A toggle latch that pulls 200 N sits on the rounded shoulder of a drone's thin plastic shell, and its two 2.2 mm tapping screws need something solid to bite in behind the skin. The screws stand square to the latch's seat plane, 10.5 mm apart, and reach 12.2 mm below that plane; the shell's inner face curves away with a radius of about 78 mm, then from about midway between the screws curves the other way, with a radius of about 77 mm, into the blend to an arm stub. It lies 3.5 mm below the plane at the first screw and about 6 mm at the second. The wall of a hatch recess stands 7.8 mm beyond the first screw at its nearest, the inside stays dry, and 400 pieces a year are wanted.

The shell is too thin to hold a thread, so this block gives each screw its depth. The upper face has to match a curved skin, which is awkward to mill. At 400 small pieces a year, printing in PA12 powder gives that face without a mould, and the nylon holds tapping screws well.

The block is 19.5 mm long and 12 mm wide, with a flat underside 14 mm below the latch's seat. The first screw bites about 8.7 mm and the second about 6 mm, and both tips stay inside. The holes are 1.7 mm for 2.2 mm screws. Toward the hatch the block ends 4 mm past the first screw, which leaves 3.8 mm to the recess wall. Its curved face spreads the screws' pull over the skin.

The model, in build123d:

```python
"""Latch backing."""

import math
from functools import cache
from build123d import *

ARM_COUNT = 6
ARM_STEP = 360 / ARM_COUNT
BEDDING = 0.15
SKIN = 1.7
CORE_R, CROWN, CROWN_R = 229, 116, 405
BELLY = 67  # depth of the flat belly, and the radius of its edge
STUB_D, STUB_END, STUB_FLARE, STUB_LENGTH, BLEND = 73, 278, 10, 90, 75
LID_R = 185
LID_GAP = 0.6
LID_DRAFT = 6
REBATE_Z = 62
LATCH_SLOPE = 25.5
SADDLE_FROM, SADDLE_TO, SADDLE_W, BACKING_DEEP = -22, 2, 12, 14
LATCH_XH = 13.2
LATCH_HOLES = (-6.5, -17)
CATCH_HX = 6
LOW = (Align.CENTER, Align.CENTER, Align.MIN)
HIGH = (Align.CENTER, Align.CENTER, Align.MAX)
CUT = Mode.SUBTRACT


def cos(a):
    return math.cos(math.radians(a))


def tan(a):
    return math.tan(math.radians(a))


SHOULDER_R = (CROWN_R ** 2 - (CROWN_R - CROWN) ** 2 - CORE_R ** 2) / (2 * (CROWN_R - CORE_R))  # the arc between crown and waist
CATCH_SEAT = Pos(0, 0, CROWN - CROWN_R) * Rot(0, -LATCH_SLOPE, 0) * Pos(-CATCH_HX, 0, CROWN_R + BEDDING)  # bedded in silicone, which seals its screw holes
LATCH_SEAT = CATCH_SEAT * Pos(-LATCH_XH, 0, 0)


@cache
def hull(inset=0, past=0):
    """The body's outer form: a round core, six flared stubs and the blends between them. inset gives the inside."""
    drop, shoulder = CROWN_R - CROWN, SHOULDER_R
    along = (CROWN_R - inset) / (CROWN_R - shoulder)
    seat, wall = REBATE_Z - inset, LID_R + LID_GAP + inset
    tip = STUB_D / 2 - inset / cos(STUB_FLARE)
    with BuildPart() as body:
        with BuildSketch(Plane.XZ.rotated((0, 0, ARM_STEP / 2))) as section:
            with BuildLine():
                crown = RadiusArc((0, CROWN - inset), ((CORE_R - shoulder) * along, drop * along - drop), CROWN_R - inset)
                side = RadiusArc(crown @ 1, (CORE_R - inset, 0), shoulder - inset)
                bilge = RadiusArc(side @ 1, (CORE_R - BELLY, inset - BELLY), BELLY - inset)
                Polyline(bilge @ 1, (0, inset - BELLY), crown @ 0)
            make_face()
            Polygon((0, seat), (wall, seat), (wall + CROWN * tan(LID_DRAFT), seat + CROWN), (0, seat + CROWN), align=None, mode=CUT)  # the lid's rebate
            fillet(section.vertices().sort_by(Axis.Y)[-1], SKIN + 2 - inset)
            fillet(section.vertices().sort_by_distance((wall, seat, 0))[0], 1.5 + inset)
        revolve(axis=Axis.Z)
        with PolarLocations(STUB_END - STUB_LENGTH, ARM_COUNT):
            Cone(tip + STUB_LENGTH * tan(STUB_FLARE), tip - past * tan(STUB_FLARE), STUB_LENGTH + past, rotation=(0, 90, 0), align=LOW)
        fillet(body.edges().filter_by(GeomType.BSPLINE), BLEND + inset)
    return body.part


STUB_RUN_ON = 14  # the forming tool's stubs are this much longer, for trimming


def hull_inside():
    return hull(SKIN, STUB_RUN_ON)


def latch_block():
    with BuildPart() as block:
        with BuildSketch():
            with Locations(((SADDLE_FROM + SADDLE_TO) / 2, 0)):
                RectangleRounded(SADDLE_TO - SADDLE_FROM, SADDLE_W, 2)
        extrude(amount=-BACKING_DEEP)
    return block.part


with BuildPart() as backing:  # takes the latch's screws under the shell
    add(latch_block())
    add(LATCH_SEAT.inverse() * hull_inside(), mode=Mode.INTERSECT)
    split(bisect_by=Plane.YZ.offset(LATCH_HOLES[0] + 4), keep=Keep.BOTTOM)
    with Locations(*[(x, 0) for x in LATCH_HOLES]):
        Cylinder(0.85, BACKING_DEEP, align=HIGH, mode=CUT)

result = backing.part
```
